Design the backing for the rubber contact edge at the rear of a patrol robot. Datum: the middle of the bumper bracket's rear edge, at its top face; x right, y forward, z up.

The bracket is a 3 mm steel plate. Its rear edge runs straight to x = ±212, then sweeps forward by 22 mm in every 96, and ends at x = ±306. The backing is carried by this edge alone.

The contact edge is 25 mm high, with its top at z = 0. It must be backed over its whole height and length, and it wants a 6 mm radius where it bends. Its 3.5 mm lead comes out forward at x = −150, z = −14.

Driving against a post presses it with 511 N over about 100 mm. Rain and grit. 60 a year.

The rubber needs a continuous face that follows the bracket, so this is one strip of 3 mm S235, laser cut and bent twice by 13°. It is 25 mm high, as the rubber is, and reaches x = ±308, 2 mm past the plate at each end for the weld.

The inside bend radius is 3 mm. With 3 mm of sheet, the outer face gets the 6 mm that the rubber wants.

Only the top 3 mm is backed by the bracket, and the rest hangs free. A push at mid-height has a lever of 9.5 mm below the plate: 511 × 9.5 / (100 × 3² / 6) = 32 MPa, which 3 mm carries easily.

An 8 mm hole at x = −150 passes the lead with room to thread it. A matching hole stands at x = +150.

CAD program (OpenSCAD, mm):

```openscad
/*
Bumper rail. The origin lies 244 mm ahead of the brief's datum and 25 mm below it, level with the rail's lower edge.
*/

$fn = 96;

SIDES = [1, -1];  // right, left
END_LOW = 165;
BUMPER_T = 3;
BUMPER_H = 25;
BUMPER_END = [308, -225];
BUMPER_KNEE = [212, -247];  // this rail is the rear one
EDGE_CABLE_D = 8;
EDGE_CABLE_Z = END_LOW - 14;
LANE_X = 150;
BEND_STEPS = 8;
eps = 0.1;

// A section that is symmetric about x = 0, from its right half.
function both_sides(half) = concat(
    half,
    [for (i = [len(half) - 1 : -1 : 0]) [-half[i][0], half[i][1]]]
);

// Section of a sheet: one face follows the line from knee to knee and out to the ends,
// the metal lies behind it, and bends have the inside radius r.
module bent(knee, end, t, r) {
    turn = atan2(end[1] - knee[1], end[0] - knee[0]);
    centre = knee + (r + t) * [-tan(turn / 2), 1];
    outer = [for (k = [0 : BEND_STEPS])
        let (a = turn * k / BEND_STEPS) centre + (r + t) * [sin(a), -cos(a)]];
    inner = [for (k = [BEND_STEPS : -1 : 0])
        let (a = turn * k / BEND_STEPS) centre + r * [sin(a), -cos(a)]];

    polygon(both_sides(concat(
        outer,
        [end, end + t * [-sin(turn), cos(turn)]],
        inner
    )));
}

difference() {
    linear_extrude(height = BUMPER_H)
        bent(BUMPER_KNEE, BUMPER_END, BUMPER_T, BUMPER_T);

    for (s = SIDES)
        translate([s * LANE_X, BUMPER_KNEE[1] - eps, EDGE_CABLE_Z - END_LOW + BUMPER_H])
            rotate([-90, 0, 0])
                cylinder(d = EDGE_CABLE_D, h = BUMPER_T + 2 * eps);
}
```
